Between a robot elbow's rear opening and its cast cover, something must keep out water to IP67, through repeated opening by mechanics. The housing's seat is 126 × 101 mm, with corners rounded about 4 mm, round an opening of about 118 × 92 mm. Screw bosses, flush with the seat, fill the opening's four corners from 51 and 38.5 mm off the seat's centre outward. The cover's rim stands parallel to it at a fixed gap of 0.7 mm. Four M3 screws pass at ±56 and ±43.5 mm from the seat's centre, each through a round metal land of 5.5 mm diameter that bridges the gap. The faces are milled but not ground. The need is 1,000 a year.

Milled faces held by only four screws need a soft seal that asks little force, so I choose closed-cell foam. At 1 mm free thickness it is squeezed 30% in the 0.7 mm gap.

The ring measures 124 × 100.6 mm outside, which keeps it just within the seat, and its sides are 4 to 4.3 mm wide. The short sides reach about 1 mm over the opening, so about 3 mm of their width seals. At the corners it widens round each screw. A 5.9 mm hole clears the 5.5 mm land by 0.2 mm all round, and about 3 mm of foam remains beyond the hole, of which 2 mm lies on the boss at the narrowest. The land therefore touches metal while the seal stays unbroken. The ring is flat and of one thickness, so a steel-rule die cuts it from sheet in one stroke, holes included.

CAD program (CadQuery, mm):

```python
"""Elbow gasket."""

import cadquery as cq

FOAM = 1
TAIL_SCREWS = [(u, y) for u in (-56, 56) for y in (-43.5, 43.5)]


def elbow_gasket(thickness=FOAM):
    """Drawn at its free thickness; it runs all round each screw's land."""
    r = 5.5 / 2 + 0.2
    lands = cq.Workplane("XY").pushPoints(TAIL_SCREWS).circle(r + 3.1).extrude(thickness)
    opening = (
        cq.Workplane("XY")
        .rect(116, 92)
        .extrude(thickness)
        .cut(lands)
        .edges("|Z")
        .fillet(1)
    )
    screws = cq.Workplane("XY").pushPoints(TAIL_SCREWS).circle(r).extrude(thickness)
    return (
        cq.Workplane("XY")
        .rect(124, 100.6)
        .extrude(thickness)
        .edges("|Z")
        .fillet(5)
        .cut(opening)
        .cut(screws)
    )


result = elbow_gasket()
```
